Please design the plate that a small wooden air-driven arm stands on. It sits loose on a school desk, within 240 × 150 mm.

Take the arm's turning axis as datum, x along the plate, y to the rear.
- The axis is a brass sleeve, 6.35 mm outside and 20 mm long, that stands 11 mm above the plate. An M4 screw comes up through it; its head, 8 mm across and 3.1 mm high, bears on the sleeve's lower end and must not touch the desk.
- A 4 × 14 mm steel pin at (7.2, −20.8) stands 4.5 mm proud and stops the arm, which turns with up to 0.38 N m.
- A cylinder carrier pivots at (−126, −43) on a 3.5 mm tapping screw that reaches 11 mm down.
- A screw eye for hoses, thread 2.2 × 7 mm, stands at (−137, −15).
- The arm's tail dips below the plate's top beyond y = 62.
- A 20 g load hangs up to 183 mm from the axis, anywhere from 35° to 107° clockwise of x.
- The arm itself weighs about 0.35 kg. Unloaded, it balances some 20 mm from the axis, on the side away from the load.

We need 3,000 a year.

The plate must hold a pressed sleeve upright, hide a screw head and not tip. I use 15 mm plywood, sawn to 210 × 130 mm. Its rear edge lies 58 mm behind the axis, 4 mm short of the dipping tail.

Tipping is no problem. The load hangs up to 111 mm outside the front edge, 0.02 × 9.81 × 0.111 = 0.02 N m, and the plate's own 0.27 kg resists with 0.17 N m. The arm's own weight acts some 20 mm from the axis and the nearest edge is 58 mm away, so it falls inside the plate whichever way the arm turns, and helps to hold it down.

From below, an 8.5 mm counterbore 6 mm deep takes the screw head and leaves it 2.9 mm clear of the desk. The remaining 9 mm hold the sleeve in a 6.2 mm bore, a press fit in wood. The stop pin sits in a 3.8 mm hole, 9.5 mm deep. It sees 0.38 / 0.022 = 17 N, an average of 0.45 MPa on the wood. Both seats have a 0.4 mm lead-in so that the parts start straight. The carrier screw gets a 2.4 mm pilot and the eye a 1.5 mm one.

CAD program (OpenSCAD, mm):

```openscad
// Base. The origin is the front left corner of the underside; the arm's turning axis, the brief's datum, is at SLEW_AT.

$fn = 96;

SLEW_RANGE = [-107, -35];
PLATE_T = 15;
LEAD_IN = 0.4;  // at the mouths of the sleeve's and the stop pin's seats
PILOT_EYE = 1.5;
PILOT_CARRIER = 2.4;
BASE_L = 210;
BASE_W = 130;
SLEW_AT = [145, 72];
CARRIER_AT = [19, 29];
PIVOT_BORE_D = 8.5;
PIVOT_BORE_DEPTH = 6;
SLEEVE_SEAT = 6.2;
STOP_R = 22;
STOP_SEAT = 3.8;
STOP_DEPTH = 9.5;
TIE_EYE_AT = [8, 57];  // so that the slew hose reaches it without a kink
EYE_PILOT_DEPTH = 7.5;
eps = 0.01;

function polar(r, angle) = r * [cos(angle), sin(angle)];

STOP_AT = SLEW_AT + polar(STOP_R, (SLEW_RANGE[0] + SLEW_RANGE[1]) / 2);

// A hole down from the top of the plate
module hole(d, depth) {
    translate([0, 0, PLATE_T - depth])
        cylinder(d = d, h = depth + eps);
}

// A hole with a 45 degree lead-in at its mouth
module seat(d, depth) {
    hole(d, depth);
    translate([0, 0, PLATE_T - LEAD_IN])
        cylinder(r1 = d / 2, r2 = d / 2 + LEAD_IN + eps, h = LEAD_IN + eps);
}

difference() {
    cube([BASE_L, BASE_W, PLATE_T]);
    translate([SLEW_AT[0], SLEW_AT[1], -eps])
        cylinder(d = PIVOT_BORE_D, h = PIVOT_BORE_DEPTH + eps);
    translate(SLEW_AT)
        seat(SLEEVE_SEAT, PLATE_T);
    translate(STOP_AT)
        seat(STOP_SEAT, STOP_DEPTH);
    translate(TIE_EYE_AT)
        hole(PILOT_EYE, EYE_PILOT_DEPTH);
    translate(CARRIER_AT)
        hole(PILOT_CARRIER, PLATE_T + eps);
}
```
